Behind a robot's connector panel, a bundle of wires 14 mm thick needs one firm point, so that a tug further along doesn't reach the soldered pins.

- The panel is 3 mm steel, with a single M3 thread for this part.
- The bundle runs straight back from the panel, its middle 18 mm to one side of the screw, and is to be tied about 40 mm behind the panel with an ordinary cable tie.
- On that side a connector body begins 12 mm from the screw and stands 7 mm out of the panel's back. On the other side an air fitting's nut begins 8 mm away.
- Allow a 20 N tug across the bundle at the tie.
- It is dry inside, and no edge may cut the wires.
- Make 1,500 a year.

A small angle does this: a foot under the screw and a leg beside the bundle. It is laser-cut from 2 mm DC01, bent once, deburred and zinc-plated, with no tool of its own.

The leg is 10 mm wide and 46 high. Its outer face is 11 mm from the screw, so it passes the connector with about 1 mm to spare and the bundle lies flat against it. The foot reaches 4 mm the other way, well short of the nut.

The tie sits 41 mm up, in two half-round notches, so it can't slide off; 6 mm of width is left between them. A 20 N tug bends the leg just above the bend with 20 × 37 / (10 × 2² / 6) = 111 MPa, which mild steel takes without setting. The leg's top corners are rounded to 2 mm, for the wires' sake.

CAD program (FreeCAD, mm):

```python
"""Panel bracket."""

import math

import FreeCAD as App
import Part
from FreeCAD import Vector

CLEAR = {2: 2.4, 2.5: 2.9, 3: 3.4, 4: 4.5, 5: 5.5, 6: 6.6}  # ISO 273
SHEET = 2
BRACKET_H = {"Panel bracket": 46, "Tail bracket": 18}  # the harness is tied to their legs
BRACKET_W, BRACKET_HEEL, BRACKET_REACH, BRACKET_TIP, BRACKET_NOTCH = 10, 4, 11, 5, 4

height = BRACKET_H["Panel bracket"]

inside = BRACKET_REACH - SHEET
side = -BRACKET_W / 2


def point(x, z):
    """A point of the section, on the bracket's side."""
    return Vector(x, side, z)


# both radii of the bend share one centre
bend_x, bend_z = inside - SHEET, 2 * SHEET
diagonal = math.sqrt(0.5)
outer_mid = point(bend_x + 2 * SHEET * diagonal, bend_z - 2 * SHEET * diagonal)
inner_mid = point(bend_x + SHEET * diagonal, bend_z - SHEET * diagonal)

section = [
    Part.LineSegment(point(-BRACKET_HEEL, 0), point(bend_x, 0)),
    Part.Arc(point(bend_x, 0), outer_mid, point(BRACKET_REACH, bend_z)),
    Part.LineSegment(point(BRACKET_REACH, bend_z), point(BRACKET_REACH, height)),
    Part.LineSegment(point(BRACKET_REACH, height), point(inside, height)),
    Part.LineSegment(point(inside, height), point(inside, bend_z)),
    Part.Arc(point(inside, bend_z), inner_mid, point(bend_x, SHEET)),
    Part.LineSegment(point(bend_x, SHEET), point(-BRACKET_HEEL, SHEET)),
    Part.LineSegment(point(-BRACKET_HEEL, SHEET), point(-BRACKET_HEEL, 0)),
]
wire = Part.Wire([s.toShape() for s in section])
bracket = Part.Face(wire).extrude(Vector(0, BRACKET_W, 0))

# the corners of the leg's top and of the heel's end
corners = [
    e for e in bracket.Edges
    if abs(abs(e.CenterOfMass.y) - BRACKET_W / 2) < 1e-5
    and (abs(e.CenterOfMass.z - height) < 1e-5 or abs(e.CenterOfMass.x + BRACKET_HEEL) < 1e-5)
]
bracket = bracket.makeFillet(SHEET, corners)

for s in (1, -1):
    notch = Part.makeCylinder(
        BRACKET_NOTCH / 2, SHEET, Vector(inside, s * BRACKET_W / 2, height - BRACKET_TIP), Vector(1, 0, 0)
    )
    bracket = bracket.cut(notch)
bracket = bracket.cut(Part.makeCylinder(CLEAR[3] / 2, SHEET))

result = bracket
Part.show(result)
```
